Each of the two cylinders in an oil-free vacuum pump needs a cover that leads air to and from its valves. Sizes are in mm from the cylinder's axis and the valve plate's top; x points away from the motor.
- Valve plate: inlet valve in the front half, outlet valve in the rear half, parts up to 2.6 high. Four M5 screws on a 68 square; one also holds a capacitor clamp.
- Seal on the plate: 2 high in a 1.5 groove, a 73 square loop with corners of radius 23 and a bar along x through the centre.
- Two tubes join the covers, front to front and rear to rear: y ±19, z 12.5, ends at x −35. Their O-rings need 10 bores.
- G1/4 port with a 22 washer seat: in front on the right-hand cover, at the rear on the left-hand one.
- Inlet side: 95 kPa below atmosphere.
- Height available: 24.4.
- 40,000 a year.

The two covers need their ports on opposite sides, but tubes and screws lie evenly about the cylinder's axis. So one part does for both: turned half round, its front port becomes the rear one. That saves a second die.

It is die-cast in A380, which forms the chambers and the cored holes for tubes and port. The sealing face is then milled, the sockets are bored to 10 mm and the port is threaded G1/4.

A wall across the middle keeps inlet and outlet apart. It is 3.6 mm thick at the face. The seal's bar is only 1.6 mm wide, so the wall presses on all of it.

The tube sockets are 9.5 mm deep, which leaves the tubes 0.5 mm of float at each end. Their mouths widen to 11 mm to lead the O-rings in. A 6 mm passage goes on into each chamber.

The port's boss is spot-faced with a 22 mm cutter for the washer. The boss is 23 mm wide, which gives the full 22 mm seat. On a boss 21 mm wide the flat would come out just under 21 mm across, 1 mm short of the seat asked for: enough for a bonded G1/4 washer, 20.6 mm across, but not for a wider one. The port's axis lies at z 12.5, so that the bosses rise to only 24 mm. Inside, the metal round the thread ends 3 mm above the valve plate, clear of its 2.6 mm high parts. The boss opposite stays closed and is hollow, which avoids a thick lump of metal. The flat pad on top ends at 24.4 mm, which is all the height there is; at 25 mm it would stand 0.6 mm too high. Its edge is rounded by only 0.3 mm, as the port bosses rise to 24 mm.

The part in CadQuery (millimetres):

```python
"""Head."""

from math import cos, radians, sin, tan
import cadquery as cq

DRAFT = 1.5
CORE_DRAFT = 3
STOCK = 0.5
BLEND = 0.8
CLEAR = {3: 3.2, 4: 4.5, 5: 5.5, 6: 6.6}
SCREW_PITCH = 68
FLANGE_W, FLANGE_R, FLANGE_T, EAR_R, HEAD_PARTING = 77, 42, 5.5, 7, 2.5
DOME_R, DOME_TOP_R, DOME_H, PAD_L, PAD_W, PAD_TOP = 40, 29.5, 23, 64, 38, 24.4
CHAMBER_R, CHAMBER_TOP_R, CHAMBER_H, DIVIDER_W = 34.5, 27.5, 20.5, 3.6
PORT_D = 13.157
PORT_DRILL = 11.8
PORT_THREAD = 12.5
PORT_Z, PORT_BOSS_R, PORT_FACE, PORT_DEPTH, PORT_SPOT_D = 12.5, 11.5, 40.5, 16, 22
TUBE_Y, TUBE_Z, TUBE_BOSS_R, HEAD_L, TUBE_D = 19, 12.5, 9.5, 89, 10
TUBE_BORE, SOCKET_L, BLIND_L, PASSAGE_L, PORT_CORE_L = 6, 10, 11, 18, 11
SOCKET_MOUTH = 11
CORNERS = [(x * SCREW_PITCH / 2, y * SCREW_PITCH / 2) for x, y in ((-1, -1), (1, -1), (1, 1), (-1, 1))]


def revolved(points):
    """Revolves an outline of (radius, height) about z."""
    return cq.Workplane("XZ").polyline(points).close().revolve(360, (0, 0, 0), (0, 1, 0))


def drill(body, at, along, d, depth, draft=0):
    """A hole from a point; with draft it is cored or countersunk."""
    at, along = cq.Vector(*at), cq.Vector(*along)
    if draft:
        tool = cq.Solid.makeCone(d / 2, d / 2 - depth * tan(radians(draft)), depth, at, along)
    else:
        tool = cq.Solid.makeCylinder(d / 2, depth, at, along)
    return body.cut(cq.Workplane(obj=tool))


def arch(plane, radius, centre, foot, length):
    """A round-topped boss with leaning sides and ends, both ways from a plane."""
    lean = radians(DRAFT)
    wide = radius / cos(lean) + (centre - foot) * tan(lean)
    side, shoulder = radius * cos(lean), centre + radius * sin(lean)
    boss = (
        cq.Workplane(plane)
        .workplane(offset=-length / 2 - 1)
        .moveTo(-wide, foot)
        .lineTo(wide, foot)
        .lineTo(side, shoulder)
        .threePointArc((0, centre + radius), (-side, shoulder))
        .close()
        .extrude(length + 2)
    )
    # the side view, whose ends lean in by one degree
    low, high = foot - 1, centre + radius + 1
    half_low = length / 2 + (centre - low) * tan(radians(1))
    half_high = length / 2 + (centre - high) * tan(radians(1))
    ends = (
        cq.Workplane("YZ" if plane == "XZ" else "XZ")
        .workplane(offset=-2 * radius)
        .polyline([(-half_low, low), (half_low, low), (half_high, high), (-half_high, high)])
        .close()
        .extrude(4 * radius)
    )
    return boss.intersect(ends).edges("%ELLIPSE").fillet(BLEND)


def join(body, *bosses):
    """Adds bosses and blends the edges where they meet the body above the flange."""
    old_edges = cq.Compound.makeCompound([e for part in (body, *bosses) for e in part.edges().vals()])
    for boss in bosses:
        body = body.union(boss)

    def is_joint(edge):
        middle = edge.positionAt(0.5)
        return middle.z > FLANGE_T + 1 and cq.Vertex.makeVertex(*middle.toTuple()).distance(old_edges) > 0.01

    return body.edges().filter(is_joint).fillet(BLEND)


def head_plan(z, inset):
    return (
        cq.Sketch()
        .rect(FLANGE_W - 2 * inset, FLANGE_W - 2 * inset)
        .circle(FLANGE_R - inset)
        .push(CORNERS)
        .circle(EAR_R - inset)
        .reset()
        .clean()
        .vertices()
        .fillet(4 + inset)
        .reset()
        .moved(cq.Location(cq.Vector(0, 0, z)))
    )


def head_chambers():
    chambers = revolved(
        [(0, -STOCK), (CHAMBER_R, -STOCK), (CHAMBER_R - 0.5, 9), (CHAMBER_TOP_R, CHAMBER_H), (0, CHAMBER_H)]
    )
    hollow = (  # hollows the blind port boss
        cq.Workplane("XY", origin=(0, CHAMBER_R - 5.2, -STOCK))
        .placeSketch(cq.Sketch().rect(13, 10).vertices().fillet(3).reset())
        .extrude(CHAMBER_H, taper=DRAFT)
    )
    thread_boss = (  # carries the open port's thread on inward
        arch("XZ", PORT_BOSS_R - 2, -PORT_Z, -CHAMBER_H, 2 * (PORT_THREAD + 1))
        .rotate((0, 0, 0), (0, 1, 0), 180)
        .translate((0, -PORT_FACE, 0))
    )
    chambers = chambers.union(hollow).cut(thread_boss)
    tube = arch("YZ", TUBE_BOSS_R - 3.5, TUBE_Z, -STOCK, HEAD_L - 2 * SOCKET_L - 9)
    for y in (-TUBE_Y, TUBE_Y):
        chambers = chambers.union(tube.translate((0, y, 0)))
    half = DIVIDER_W / 2
    divider = (
        cq.Workplane("YZ", origin=(-FLANGE_R, 0, 0))
        .polyline([(-half, -STOCK), (half, -STOCK), (half + 0.8, CHAMBER_H), (-half - 0.8, CHAMBER_H)])
        .close()
        .extrude(2 * FLANGE_R)
    )
    return chambers.cut(divider)


def head_casting():
    """Two chambers under a dome, each with a port boss and a tube boss."""
    flange = (  # the flange leans in both ways from the parting
        cq.Workplane("XY")
        .placeSketch(head_plan(-STOCK, 0.15), head_plan(HEAD_PARTING, 0), head_plan(FLANGE_T, 0.15))
        .loft(ruled=True)
    )
    dome = revolved([(0, FLANGE_T), (DOME_R, FLANGE_T), (DOME_TOP_R, DOME_H), (0, DOME_H)])
    head = flange.union(dome).faces(">Z").edges().fillet(3)
    # the port bosses start at the parting, as their corners stand out past the flange
    head = join(head, arch("XZ", PORT_BOSS_R, PORT_Z, HEAD_PARTING, 2 * PORT_FACE))
    tube = arch("YZ", TUBE_BOSS_R, TUBE_Z, HEAD_PARTING, HEAD_L)
    head = join(head, tube.translate((0, -TUBE_Y, 0)), tube.translate((0, TUBE_Y, 0)))
    pad = (
        cq.Workplane("XY", origin=(0, 0, TUBE_Z))
        .placeSketch(cq.Sketch().rect(PAD_L, PAD_W).vertices().fillet(2).reset())
        .extrude(PAD_TOP - TUBE_Z, taper=CORE_DRAFT)
    )
    head = head.union(pad).faces(">Z").edges().fillet(0.3)
    head = head.cut(head_chambers())
    for y in (-TUBE_Y, TUBE_Y):
        head = drill(head, (-HEAD_L / 2 - 1, y, TUBE_Z), (1, 0, 0), TUBE_D - 0.6, SOCKET_L + 0.5, CORE_DRAFT)
        head = drill(head, (HEAD_L / 2 + 1, y, TUBE_Z), (-1, 0, 0), TUBE_D + 1, BLIND_L + 1, CORE_DRAFT)
    return drill(head, (0, -PORT_FACE - 1, PORT_Z), (0, 1, 0), PORT_DRILL - 0.6, PORT_CORE_L + 1, CORE_DRAFT)


# the base and the tube end are machined flat
machined = (
    cq.Workplane("XY")
    .box(2 * HEAD_L, 2 * HEAD_L, HEAD_L, centered=(False, True, False))
    .translate((STOCK - HEAD_L / 2, 0, 0))
)
head = head_casting().intersect(machined)
for x, y in CORNERS:
    head = drill(head, (x, y, 0), (0, 0, 1), CLEAR[5], FLANGE_T)
head = drill(head, (0, STOCK - PORT_FACE, PORT_Z), (0, -1, 0), PORT_SPOT_D, 5)  # spot face for the G1/4 sealing washer
head = drill(head, (0, -PORT_FACE, PORT_Z), (0, 1, 0), PORT_D, PORT_DEPTH)
for y in (-TUBE_Y, TUBE_Y):
    head = drill(head, (-HEAD_L / 2 - 1, y, TUBE_Z), (1, 0, 0), TUBE_D, SOCKET_L + 1)
    head = drill(head, (STOCK - HEAD_L / 2, y, TUBE_Z), (1, 0, 0), SOCKET_MOUTH, 2, 30)  # leads the O-ring in
    head = drill(head, (-HEAD_L / 2, y, TUBE_Z), (1, 0, 0), TUBE_BORE, PASSAGE_L)

result = head
```
